We need the rear member of the plinth under a floor-standing switchgear cabinet. Measure from the floor, the cabinet's middle and the plinth's rear face.

- The cabinet frame stands on it at 130 mm. M12 bolts come down at 230 mm each side of the middle, 25 mm ahead of the rear face. Their nuts go on from inside the plinth.
- Two side members have their outer faces 290 mm from the middle. Their flanges, at floor level and at 130 mm, stop 50 mm ahead of the rear face. Their webs run on into this member's ends, between heights of 6.5 and 123.5 mm.
- Two 5 mm anchor feet lie on the floor and meet it 50 mm ahead of the rear face, from 170 to 240 mm each side.

The cabinet weighs up to 350 kg, half of it on this member. It stands indoors and closes the plinth's back. 400 a year.

The member has to carry half the cabinet, close the back and leave the bolts within reach. A channel with its web at the rear and its flanges forward does all three. The web is the closed back, the upper flange takes the frame, and the open side lets a hand and spanner in to the nuts.

It is laser cut from 3 mm S235 and bent, which needs no tool of its own at 400 a year. S235 welds well to the sides and feet. Powder coat goes on after welding, so the seams are covered too.

The weight asks little: 350 × 9.81 / 2 = 1.7 kN on a web of 580 x 3 mm is 1 MPa of compression. The frame bears on the upper flange, about 25 mm ahead of the rear face, and so bends flange and web as well. Spread over the length, that is 1717 × 25 / (580 × 3² / 6) = 49 MPa, a fifth of the 235 MPa at which S235 yields.

The flanges are 50 mm deep, so their edges meet those of the side members and the anchor feet. The length of 580 mm brings the ends flush with the sides, whose webs close them. Only the upper flange is drilled, with two 13.5 mm holes for the M12 bolts.

The part in build123d (millimetres):

```python
"""Plinth rear."""

from build123d import *

PLINTH_H = 130
CLEAR = {3: 3.4, 4: 4.5, 5: 5.5, 6: 6.6, 8: 9, 10: 11, 12: 13.5}  # clearance holes, ISO 273
POST_D = 50
BASE_BOLT_XS = (-230, 230)  # M12 bolts from the cabinet frame
PLINTH_W = 580
PLINTH_T = 3
CUT = Mode.SUBTRACT


def holes(d, points, axis="z", reach=4):
    """Holes along an axis, which reach so far to each side of their points."""
    with Locations(*points):
        Cylinder(d / 2, 2 * reach, rotation={"x": (0, 90, 0), "y": (90, 0, 0), "z": (0, 0, 0)}[axis], mode=CUT)


def folded(line, t, r=None):
    """The section of a strip t thick, folded along its middle line with inside radius r (one thickness if left out)."""
    r, points = r or t, [Vector(*p) for p in line]
    ways = [(b - a).normalized() for a, b in zip(points, points[1:])]
    normals = [Vector(-w.Y, w.X) for w in ways]
    mitres = [normals[0], *((a + b) / (1 + a.dot(b)) for a, b in zip(normals, normals[1:])), normals[-1]]
    left, right = ([p + m * side * t / 2 for p, m in zip(points, mitres)] for side in (1, -1))
    with BuildSketch() as section:
        Polygon(*right, *left[::-1], align=None)
        for k in range(1, len(points) - 1):
            inner, outer = (left, right) if ways[k - 1].cross(ways[k]).Z > 0 else (right, left)
            fillet(section.vertices().sort_by_distance(inner[k])[0], r)
            fillet(section.vertices().sort_by_distance(outer[k])[0], r + t)
    return section.sketch


def along_x(section, x0, x1, mode=Mode.ADD):
    """A section in y and z, extruded along x."""
    extrude(Plane.YZ.offset(x0) * section, amount=x1 - x0, dir=(1, 0, 0), mode=mode)


def plinth_section():
    """Channel with its web on 0 and its flanges inward."""
    m = PLINTH_T / 2
    return folded([(POST_D, m), (m, m), (m, PLINTH_H - m), (POST_D, PLINTH_H - m)], PLINTH_T)


with BuildPart() as channel:
    along_x(plinth_section(), -PLINTH_W / 2, PLINTH_W / 2)
    holes(CLEAR[12], [(x, POST_D / 2, PLINTH_H) for x in BASE_BOLT_XS])

result = channel.part
```
